Pairs of strong extension springs help to hold up the body and neck of an animatronic figure, and each pair hooks onto a cross bar. The hooks are of 7 mm wire with a 31 mm opening, sit 80 mm to either side of the bar's middle, and pull with up to 900 N each. They must not creep along the bar as the joint rocks. The same bar serves two places. In one, its two supporting plates have their outer faces 32 and 28 mm from the middle; in the other, both are at 55 mm. The steel plates' holes are cut to suit the bar, which is welded to both plates. That makes 80 bars a year, for outdoor use.

The narrow pair of plates is the hard case, because the hook then hangs 80 − 28 = 52 mm outside its support. That gives 900 N × 52 mm = 47 N m. In a 22 mm round bar of S355 the stress is 45 MPa, comfortable for a load that varies with every stroke.

Each hook sits in a groove 8 mm wide and 16 mm in diameter, which gives the 7 mm wire half a millimetre at each side. The 3 mm shoulders stop it from wandering. The groove is the thinnest section, but the pull acts right there, so it hardly bends.

Beyond each groove the full diameter runs on for 6 mm, making the bar 180 mm long. The hooks' 31 mm opening passes easily over that 22 mm end.

The bar is symmetrical, so it can't go in the wrong way round. It is faced, grooved and chamfered 1 mm at each end in the lathe; the chamfers lead it through the plates.

The part in build123d (millimetres):

```python
"""Spring bar."""

from collections import namedtuple
from itertools import pairwise
from build123d import *

Shaft = namedtuple("Shaft", "steps cross", defaults=((),))  # from its middle: diameter, to where; cross holes: where, diameter
LEAD_IN = 1
SPRING_Y = 80
SPRING_SEAT = 16
SPRING_BAR_D = 22
SPRING_BAR = Shaft([(SPRING_BAR_D, SPRING_Y - 4), (SPRING_SEAT, SPRING_Y + 4), (SPRING_BAR_D, SPRING_Y + 10)])


def rod(start, way, length, d):
    return Solid.make_cylinder(d / 2, length, Plane(Vector(start), z_dir=way))


spec = SPRING_BAR

with BuildPart() as piece:
    for (_, start), (d, end) in pairwise([(0, 0), *spec.steps]):
        with Locations((0, 0, (start + end) / 2), (0, 0, -(start + end) / 2)):
            Cylinder(d / 2, end - start)
    ends = piece.edges().filter_by(GeomType.CIRCLE).sort_by(Axis.Z)
    chamfer([ends[0], ends[-1]], LEAD_IN)
    for z, d in spec.cross:
        add(rod((-30, 0, z), (1, 0, 0), 60, d), mode=Mode.SUBTRACT)

result = piece.part
```
